Please close an inspection window in the upright skirt below a roller bed. Measured from the window's centre:

- the window is 108 wide and 102 high, with 10 mm corners;
- the skirt is 10 mm thick and has M4 threads at 64 to either side, 61 up and down;
- the deck lies 82 below, the skirt's top edge 87 above, and the next cover starts 103 to the side.

It has to keep hands and dust out, and it comes off now and then with a hex key. Nothing loads it but a wiping hand. It is white like the other covers and is washed daily with neutral detergent. Forty-eight a year, to be made as cheaply as possible.

A flat sheet is enough, since the skirt backs it all round. I make it 158 x 152 mm, which overlaps the window by 25 mm on every side and puts the screws 15 mm in from the edges.

DC01 steel, 1.5 mm thick, is cheap, and the cover weighs only 0.28 kg. The laser cuts outline and holes in one go; there is no fold. Before the white powder coat, which stands the detergent, the edges only need deburring and rounding by about 0.3 mm: a wiping hand meets them, and on a sharp edge the powder runs thin and the daily wash would start rust.

The four holes are 4.5 mm, so the M4 screws still find their threads after coating. Corners have a 2 mm radius.

The model, in build123d:

```python
"""Short cover."""

from collections import defaultdict
from build123d import *

COVER_T = 1.5
COVER_H = 152
COVER_INSET = 15
SHORT_COVER = 158
Z = Vector(0, 0, 1)
BOTH = (-1, 1)
LOW = (Align.CENTER, Align.CENTER, Align.MIN)
CLEARANCE = {3: 3.4, 4: 4.5, 5: 5.5, 6: 6.6, 8: 9}


def corners(x, y):
    return [(a * x, b * y) for a in BOTH for b in BOTH]


def cut_holes(holes):
    """Cuts a list of holes into the part that is being built."""
    kinds = defaultdict(list)
    for h in holes:
        kinds[tuple((k, v) for k, v in h.items() if k not in ("at", "along"))].append(Plane(h["at"], z_dir=h["along"]).location)
    for kind, places in kinds.items():
        h = dict(kind)
        r = h.get("ream", h["d"]) / 2
        with Locations(*places):
            if "tap" in h:
                Cylinder(h["tap"] / 2, h["tap_depth"], align=LOW, mode=Mode.SUBTRACT)
            if not ("tap" in h and h["through"]):
                Cylinder(r, h["depth"], align=LOW, mode=Mode.SUBTRACT)
            if not h["through"]:
                with Locations((0, 0, h["depth"])):
                    Cone(h["d"] / 2, 0, 0.3 * h["d"], align=LOW, mode=Mode.SUBTRACT)
            if "countersink" in h:
                Cone(h["countersink"] / 2, r / 2, (h["countersink"] - r) / 2, align=LOW, mode=Mode.SUBTRACT)
            if "counterbore" in h:
                Cylinder(h["counterbore"][0] / 2, h["counterbore"][1], align=LOW, mode=Mode.SUBTRACT)


def pierced(w, h, r, holes):
    """A round-cornered blank with (diameter, places) holes."""
    with BuildSketch() as s:
        RectangleRounded(w, h, r)
        for d, places in holes:
            with Locations(*places):
                Circle(d / 2, mode=Mode.SUBTRACT)
    return s.sketch


def cover_screws(w, h):
    return corners(w / 2 - COVER_INSET, h / 2 - COVER_INSET)


def cover_blank(w, h):
    return pierced(w, h, 2, [(CLEARANCE[4], cover_screws(w, h))])


blank = cover_blank(SHORT_COVER, COVER_H)
thickness = COVER_T
holes = ()

with BuildPart() as part:
    extrude(blank, amount=thickness, dir=Z)
    cut_holes(holes)

result = part.part
```
